Four of these stand at the corners of a 200 mm square (centre to centre) and carry a robot's shoulders and both arms. Each stands on a steel deck and ends 620 mm higher, under a rail that is 20 wide. Level rails, also 20 high, join neighbouring uprights with their middles 10, 320 and 520 above the deck. There are no diagonals in the bays between them. On the outside, an arm's brace meets each upright at 338 and a level rail at 520, and two short braces run from 72 down to the deck.

When both arms accelerate they put 240 N m into the group, about a level axis. Someone may also push sideways at the top with 130 N. The arms' accuracy depends on this column, and its weight sits high on a narrow base. Laboratories will clamp instruments to it. Indoors; 40 a year.

Square steel tube gives flat faces for butt welds and for clamps, and needs only a saw. I choose 20 × 20 × 1.5 in S235, as wide as the rails, so the welded faces lie flush.

The moment becomes a pull and a push: 240 N m / 0.2 m over two uprights is 600 N each, or 6 MPa on 108 mm². The sideways push bends the longest free bay, 290 mm: 33 N × 290 / 2 = 4.8 N m on 607 mm³, or 8 MPa. Stress is no issue. A 30 × 2 tube would weigh twice as much, high up.

The ends are cut square at 620. Welding closes both of them, so a 3 mm hole must let the hot air out. At half length it would be 310 above the deck, right on the lower edge of the rail at 320, and where the drilled face looks at a neighbour, that rail's weld would shut it. So I drill the hole 200 from one end, where it is clear of all rails and braces whichever way the tube is turned.

The model, in CadQuery:

```python
"""Upright."""

import cadquery as cq

TUBE, TUBE_WALL, TUBE_R = 20, 1.5, 2
DECK_Z = 700
BOX_TOP_Z = 1330
UPRIGHT_VENT = 200  # from an upright's lower end to its vent, clear of all rails and braces
VENT_D = 3


def make_tube(length, side=TUBE, wall=TUBE_WALL, r=TUBE_R):
    """Square tube along x about its middle."""
    inside = side - 2 * wall
    bore = cq.Workplane("XY").box(length, inside, inside).edges("|X").fillet(r - wall)
    return cq.Workplane("XY").box(length, side, side).edges("|X").fillet(r).cut(bore)


def vent(side=TUBE, wall=TUBE_WALL, x=0):
    """The hole that lets a closed tube breathe while it is welded; x is its place from the tube's middle."""
    return cq.Workplane("XZ", origin=(x, -side / 2, 0)).circle(VENT_D / 2).extrude(-(wall + 0.5))


length = BOX_TOP_Z - TUBE / 2 - DECK_Z

result = make_tube(length).cut(vent(x=UPRIGHT_VENT - length / 2))
```
